- Two of these keep the sliding jaw of a camera clamp from lifting, while it moves 8 mm by hand. 120 a year.
- Heights are down from the jaw's flat underside, which slides on an aluminium floor.
- Floor, before hard anodising: a slot 7.2 mm wide between ledges 3.5 mm thick. Below the ledges the slot is 10.7 mm wide.
- The jaw has an M4 thread over the slot's centre line. A fixed plate lies 9.5 mm down, and an M4 cap screw's head must fit above it.
- The jaw's lift play should be about 0.1 mm before the floor is hard anodised, however hard the screw is tightened.
- Pull: a tilting camera column lifts and tips the jaw; allow 2 kN for each.
- Indoors, dry.

Play must not depend on the screw, so the bush is clamped solid against the jaw and its length alone sets the gap: 3.6 mm through a 3.5 mm ledge leaves 0.1 mm before hard anodising. The layer grows outward by about half its depth on both faces of the ledge, so one 0.05 mm deep leaves a play of about 0.05 mm.

The body is 6.5 mm across, with 0.35 mm on each side in the slot. A 10 mm flange, 1.5 mm thick, runs under both ledges. Its two segments cover about 13 mm², so 2 kN presses at 150 MPa, which the aluminium can bear. Bush and 4 mm screw head end 9.1 mm down, 0.4 mm above the plate.

The flange is thin and its edge slides under load, so I use 42CrMo4, quenched and tempered, then blackened. Each bush is turned, drilled 4.2 mm and parted off in one holding, which keeps the length within 0.02 mm.

The model, in build123d:

```python
"""Jaw bush. Screwed tight under the front jaw, at z = 0; its flange slides under the ledges of the body's slot."""

from build123d import *

BUSH_BORE, BUSH_D, BUSH_L, BUSH_FLANGE_D, BUSH_FLANGE_T = 4.2, 6.5, 3.6, 10, 1.5


def section(*points):
    """A half section in radius and height, to revolve about z."""
    with BuildSketch(Plane.XZ) as half:
        Polygon(*points, align=None)
    return half.sketch


BUSH_PROFILE = ((BUSH_D / 2, 0), (BUSH_D / 2, -BUSH_L), (BUSH_FLANGE_D / 2, -BUSH_L), (BUSH_FLANGE_D / 2, -BUSH_L - BUSH_FLANGE_T))

with BuildPart() as bush:
    revolve(section((BUSH_BORE / 2, -BUSH_L - BUSH_FLANGE_T), (BUSH_BORE / 2, 0), *BUSH_PROFILE), Axis.Z)

result = bush.part
```
